- Holds two antennas at a drone's tail, and must give way in a crash and spring back.
- Datum: midway between two posts, on the lower plate; y aft, z up. The upper plate is at z 36.5 and ends at y 4.5.
- Posts: 5 mm diameter at x ±21, the only support.
- Video antenna: SMA socket with 6.35 mm thread, its axis through y 28, z 30, leaning back 50°. Its hexagon, 8 mm across flats and 2 mm thick, sits on the inner side and mustn't turn while the antenna is screwed on. With the antenna it weighs 12 g and reaches 98 mm out.
- Control antenna: a 7 × 4.5 × 5 mm hub centred at y 9, z 30, with a 3.6 mm stem pointing down and thin arms drooping 15.5° to each side.
- A coaxial lead passes below it at z 15.5.
- Outdoor use, 1,000 a year.

To fold and recover, the whole mount is soft TPU. I mould it because printed layers could split where it flexes.

Two sleeves slide over the posts. Each bore is 0.2 mm tight over a 4 mm waist and widens 0.6° towards both ends, so it grips but can still be pushed on. Webs of 2.6 mm and ears of 3.6 mm carry a 4 mm panel that leans with the video antenna. A channel 8.2 mm wide in the panel's inner face holds the socket's hexagon.

A cross bar between the side webs, just behind the sleeves, carries the control antenna. Its hole is 0.4 mm tight on the stem, and flared slots let the arms droop. The bar's underside is at z 22, above the coaxial lead.

The mould parts at that same height, with 1° of draft on the walls. Its halves also meet aslant through the leaning antenna hole, so it needs no slide.

The part in build123d (millimetres):

```python
"""Tail mount. Soft polyurethane, so that the antennas give in a crash."""

import math
from build123d import *

DOWN = (Align.CENTER, Align.CENTER, Align.MAX)
SIDES = (-1, 1)
CORNERS = ((-1, -1), (1, -1), (1, 1), (-1, 1))  # signs of a rectangle's four corners, in order round it
BUTTON_H = 1.65
BOTTOM_T = 2.5
ARM_T = 6
CENTRE_T = 2.5
STANDOFF_L = 28
Z_BOTTOM = BUTTON_H
Z_ARM = Z_BOTTOM + BOTTOM_T
Z_DECK = Z_ARM + ARM_T
Z_CENTRE_TOP = Z_DECK + CENTRE_T
Z_TOP = Z_CENTRE_TOP + STANDOFF_L
BAY_H = Z_TOP - Z_ARM
TAIL_X = 21
STANDOFF_D = 5
TAIL_PARTING, TAIL_DRAFT, BORE_DRAFT, SHUT_OFF = 22, 1, 0.6, 4  # height of the mould's parting line, and angles
SLEEVE_D, SLEEVE_MOUTH = 8.6, 0.4
SLEEVE_GRIP, SLEEVE_LAND = 0.2, 4  # by which, and for how far, the waist of a sleeve is tight on its standoff
WEB_X, WEB_T, WEB_L, WEB_FOOT = 22.2, 2.6, 18, 15
EAR_X, EAR_T, EAR_END = 11, 3.6, 34
EAR_OUTLINE = ((WEB_L - WEB_T, WEB_FOOT), (WEB_L - WEB_T, BAY_H), (20, 40.5), (25, 40.5), (36, 23), (31, 18))
ANTENNA_LEAN, PANEL_AT, PANEL_T, PANEL_TOP, SMA_HOLE = 50, (28, 30), 4, 9, 6.6
SMA_AF = 8
SMA_HEX_H = 2
SMA_CHANNEL = (SMA_AF + 0.2, 5.5)  # width, and reach above the hole, of the channel that keeps the socket from turning
DIPOLE_Y = 9
DIPOLE_H = 30
DIPOLE_DROOP = 15.5
DIPOLE_STEM = 3.6
DIPOLE_HUB = (7, 4.5, 5)
DIPOLE_BAR, DIPOLE_SLOT, SLOT_FLARE = 6.5, 2, 7  # widths of the bar that holds the dipole and of the slots for its wires, and their angle
DIPOLE_GRIP = 0.4  # by which the bar's hole is tight on the stem


def polar(radius, angle):
    return radius * math.cos(math.radians(angle)), radius * math.sin(math.radians(angle))


def turned(x, y, angle):
    c, s = polar(1, angle)
    return x * c - y * s, x * s + y * c


def section(points):
    """Half of a round piece's section, from points (radius, z)."""
    with BuildSketch(Plane.XZ, mode=Mode.PRIVATE) as shape:
        Polygon(*points, align=None)
    return shape.sketch


PANEL = Pos(0, *PANEL_AT) * Rot(-ANTENNA_LEAN, 0, 0)  # z along the video antenna, from the panel's outer face


def on_panel(down, out):
    """y and z of a point, from its place down the panel's slope and out of its face."""
    return tuple(a + b for a, b in zip(PANEL_AT, turned(down, out, -ANTENNA_LEAN)))


PANEL_BROW = on_panel(-PANEL_TOP, -PANEL_T)
SADDLE = ((0, TAIL_PARTING), (PANEL_BROW[0] - (PANEL_BROW[1] - TAIL_PARTING) * math.tan(math.radians(SHUT_OFF)), TAIL_PARTING), PANEL_BROW)


def between_ears(way):
    """The room above (1) or below (-1) the panel; its sides have draft that way."""
    far, slope = TAIL_PARTING + way * BAY_H, math.tan(math.radians(TAIL_DRAFT))
    panel = [on_panel(-PANEL_TOP, 0), on_panel(2 * PANEL_TOP, 0)] if way > 0 else [on_panel(2 * PANEL_TOP, -PANEL_T)]
    with BuildPart(mode=Mode.PRIVATE) as room:
        with BuildSketch(Plane.YZ):
            Polygon(*SADDLE, *panel, (panel[-1][0], far), (0, far), align=None)
        extrude(amount=2 * EAR_X, both=True)
        with BuildSketch(Plane.XZ):
            Polygon(*[(s * (EAR_X + way * h * BAY_H * slope), TAIL_PARTING + h * BAY_H) for s, h in CORNERS], align=None)
        extrude(amount=2 * EAR_END, both=True, mode=Mode.INTERSECT)
    return room.part


parting, hub_half = Plane.XY.offset(TAIL_PARTING), DIPOLE_HUB[0] / 2
bar_top, tight, widen = DIPOLE_H - DIPOLE_HUB[2] / 2, (STANDOFF_D - SLEEVE_GRIP) / 2, math.tan(math.radians(BORE_DRAFT))
low, high = TAIL_PARTING - SLEEVE_LAND / 2, TAIL_PARTING + SLEEVE_LAND / 2
rooms = [between_ears(way) for way in SIDES]
with BuildPart() as bore:
    revolve(section([(0, 0), (tight + low * widen + SLEEVE_MOUTH, 0), (tight + (low - SLEEVE_MOUTH) * widen, SLEEVE_MOUTH), (tight, low), (tight, high),
                     (tight + (BAY_H - high) * widen, BAY_H), (0, BAY_H)]), Axis.Z)
with BuildPart() as mount:
    with BuildSketch(parting):
        with Locations((0, WEB_L - WEB_T)):
            Rectangle(2 * (EAR_X + EAR_T), EAR_END - WEB_L + WEB_T, align=(Align.CENTER, Align.MIN))
    extrude(amount=TAIL_PARTING, both=True, taper=TAIL_DRAFT)
    with BuildSketch(Plane.YZ):
        Polygon(*EAR_OUTLINE, align=None)
    extrude(amount=WEB_X, both=True, mode=Mode.INTERSECT)
    with BuildSketch(parting) as webs:
        Rectangle(2 * WEB_X, WEB_L, align=(Align.CENTER, Align.MIN))
        Rectangle(2 * (WEB_X - WEB_T), 2 * (WEB_L - WEB_T), mode=Mode.SUBTRACT)
    for z in (WEB_FOOT, BAY_H):
        extrude(webs.sketch, z - TAIL_PARTING, taper=TAIL_DRAFT)
    add(rooms, mode=Mode.SUBTRACT)
    with BuildSketch(parting) as sleeves:
        with GridLocations(2 * TAIL_X, 0, 2, 1):
            Circle(SLEEVE_D / 2)
    for z in (0, BAY_H):
        extrude(sleeves.sketch, z - TAIL_PARTING, taper=TAIL_DRAFT)
    with BuildSketch(parting) as bar:
        with Locations((0, DIPOLE_Y)):
            Rectangle(2 * TAIL_X, DIPOLE_BAR)
    extrude(bar.sketch, bar_top - TAIL_PARTING, taper=TAIL_DRAFT)
    with Locations((0, DIPOLE_Y, bar_top)):
        Hole((DIPOLE_STEM - DIPOLE_GRIP) / 2)
    for s in SIDES:  # the dipole's wires lie in these slots
        with BuildSketch(Plane.YZ.offset(s * hub_half)) as slot:
            with Locations((DIPOLE_Y, bar_top + 0.2)):
                Trapezoid(DIPOLE_SLOT + BAY_H * math.tan(math.radians(SLOT_FLARE)), BAY_H / 2, 90 + SLOT_FLARE, align=(Align.CENTER, Align.MIN))
        extrude(slot.sketch, TAIL_X, dir=(s, 0, -math.tan(math.radians(DIPOLE_DROOP))), mode=Mode.SUBTRACT)
    with Locations(PANEL):
        Cylinder(SMA_HOLE / 2, PANEL_T, align=DOWN, mode=Mode.SUBTRACT)
        with Locations((0, -SMA_CHANNEL[1], -PANEL_T)):
            Box(SMA_CHANNEL[0], 3 * PANEL_TOP, SMA_HEX_H, align=(Align.CENTER, Align.MIN, Align.MIN), mode=Mode.SUBTRACT)
    with GridLocations(2 * TAIL_X, 0, 2, 1):
        add(bore.part, mode=Mode.SUBTRACT)

result = mount.part
```
